The end of each robot pod is open underneath. Close it, and bring the cables out there.

Datum: middle of the end wall's inner face, level with the underside of the steel deck. The deck has M6 threads 140 mm each side, 116.5 mm in from the end wall, and the frame's end plate stands 78.5 mm in. The end wall lifts off with the hood; it has an opening 70 mm wide and 62 mm high from the datum up. Through it pass two M16 cable glands (nuts 24 mm across flats) and one M12 fitting (18 mm). The cables hang to two sockets 40 mm apart and flex with the steering; allow a 100 N tug.

The pod is 377 mm wide inside. A pin on the turning leg passes 8 mm below the deck. Rain and splashed mud. 40 a year.

The hood must lift off without disturbing the cables, so the glands cannot sit in the end wall. One folded piece does both jobs: a floor under the deck and an upstand just behind the opening.

The upstand is 100 mm wide and ends 65 mm above the deck's underside, so it laps the opening on three sides. The glands sit 40 mm apart, in line with the sockets, and the M12 hole lies above and between them, clear of their nuts. A 100 N tug 28 mm up gives about 42 MPa in the bend.

The sheet is 2 mm 5052, laser-cut and left bare. It leaves 6 mm to the turning pin. The floor, 374 × 125 mm, reaches past the end plate to two screws in the deck, whose 7.5 mm holes allow for the welded frame. Small cut-outs beside the upstand relieve the bend.

The part in CadQuery (millimetres):

```python
"""Nose floor. Closes a pod's end from below; its upstand carries the glands. Origin under the upstand's outer face."""

import cadquery as cq

POD_W = 380
POD_L = 1700
POD_Z = 750
SKIN, SKIN_R = 2, 2  # aluminium sheet and its inside bend radius
COVER_T = 1.5  # hoods, inner panels and leg covers
CLEAR = {3: 3.4, 4: 4.5, 5: 5.5, 6: 6.6, 8: 9, 10: 11, 12: 12.3, 16: 16.3, 22: 22.3}
WIDE_HOLE = 7.5  # for M6 in covers that meet a weldment
RIVET_FLANGE = 1.5
SOCKET_X = 20
FRAME_X = POD_W / 2 - COVER_T - RIVET_FLANGE
NOSE_Y = POD_L / 2 - SKIN - 1  # face that carries the glands
GLAND_Z, BREATHER_Z = 776, 801
NOSE_SCREW = (140, 732)  # x, y

length, upstand, height = NOSE_Y - NOSE_SCREW[1] + 10, 100, BREATHER_Z - POD_Z + SKIN + 14
bend = SKIN + SKIN_R

folded = (
    cq.Workplane("YZ")
    .moveTo(0, height)
    .lineTo(0, bend)
    .tangentArcPoint((bend, 0), relative=False)
    .lineTo(length, 0)
    .lineTo(length, SKIN)
    .lineTo(bend, SKIN)
    .tangentArcPoint((SKIN, bend), relative=False)
    .lineTo(SKIN, height)
    .close()
    .extrude(upstand / 2, both=True)
)
screws = (
    cq.Workplane("XY")
    .pushPoints([(s * NOSE_SCREW[0], NOSE_Y - NOSE_SCREW[1]) for s in (-1, 1)])
    .circle(WIDE_HOLE / 2)
    .extrude(SKIN)
)
glands = (
    cq.Workplane("XZ")
    .pushPoints([(s * SOCKET_X, GLAND_Z - POD_Z + SKIN) for s in (-1, 1)])
    .circle(CLEAR[16] / 2)
    .extrude(-SKIN)
)
breather = (
    cq.Workplane("XZ")
    .center(0, BREATHER_Z - POD_Z + SKIN)
    .circle(CLEAR[12] / 2)
    .extrude(-SKIN)
)

floor = (
    cq.Workplane("XY")
    .box(2 * FRAME_X, length, SKIN, centered=(True, False, False))
    .edges("|Z")
    .fillet(3)
    .cut(cq.Workplane("XY").box(upstand + 2 * SKIN, 12, SKIN, centered=(True, True, False)))  # bend reliefs
    .union(folded)
    .cut(screws)
    .cut(glands)
    .cut(breather)
)

result = floor
```
